A spray pod at the top of a vineyard robot's tool has two flat aluminium plates, 166 mm apart inside, with one spray head clamped between them. This part joins the plates round the closed sides. From the lower inner corner, the plates' outline goes up 285 mm, out 435 mm, down 140 mm, then slopes back to the foot at 336 mm, with 4 mm corner radii. The head sprays out and down through the slope and needs the foot open too. On one of the two pods the front plate must come off. A 9 mm hose and a 5 mm cable enter from the inner side, 210 mm up, through a grommet for a 40 mm hole in 2 mm sheet. Forty are needed a year, for use in rain and spray.

One strip can close the inner side, the top and the outer side, and leave the slope and the foot open for the spray. Bending it from a single piece leaves no seam across the top, where rain lands. The joints between its edges and the two plates remain. They aren't sealed, so some rain seeps in there and runs out at the open foot.

It is 2 mm 5052 aluminium, which welds well and suits the grommet. The strip is 166 mm wide, so it sets the distance between the plates. Two right-angle bends with 2 mm inside radius give 4 mm outside, which follows the plates' corners. The fixed plates are tack welded to its edges; the removable one is screwed to a rim that is welded inside the strip.

The inner leg starts 5 mm above the foot, and the outer one ends 2 mm above the slope, so neither stands in the spray's way.

The 40 mm hole for the lines is cut before bending. Its centre is 210 mm above the plates' foot, and so 205 mm from the inner leg's lower end. Four 12 mm holes lie below it.

The part in CadQuery (millimetres):

```python
"""Pod band.

The origin is the lower inner corner of the plates' outline, midway between the plates; x points out and y up.
POD_ values are distances from the robot's middle and heights above the ground.
"""

import cadquery as cq

GROMMET_HOLE = 40
SKIN = 2  # covers and panels
CASE_D = 170
CASE_IN = CASE_D - 2 * SKIN
POD_IN = 283
POD_OUT = 718
POD_FOOT = 2005
POD_TOP = 2290
POD_KNEE = 2150
POD_PORT_Z = 2215


def cross_holes(d, heights):
    """Cutters along x through the inner wall, at these heights above the foot."""
    return cq.Workplane("YZ").pushPoints([(h, 0) for h in heights]).circle(d / 2).extrude(5, both=True)


band = (
    cq.Workplane("XY", origin=(-POD_IN, -POD_FOOT, 0))
    .polyline([
        (POD_IN, POD_FOOT + 5),
        (POD_IN, POD_TOP),
        (POD_OUT, POD_TOP),
        (POD_OUT, POD_KNEE + 2),
        (POD_OUT - SKIN, POD_KNEE + 2),
        (POD_OUT - SKIN, POD_TOP - SKIN),
        (POD_IN + SKIN, POD_TOP - SKIN),
        (POD_IN + SKIN, POD_FOOT + 5),
    ])
    .close()
    .extrude(CASE_IN / 2, both=True)
    # bends: inside radius, then outside radius
    .edges("|Z and >>Y[-2]").fillet(SKIN)
    .edges("|Z and >Y").fillet(2 * SKIN)
    .cut(cross_holes(GROMMET_HOLE, [POD_PORT_Z - POD_FOOT]))
    .cut(cross_holes(12, [60 + 32 * k for k in range(4)]))
)

result = band
```
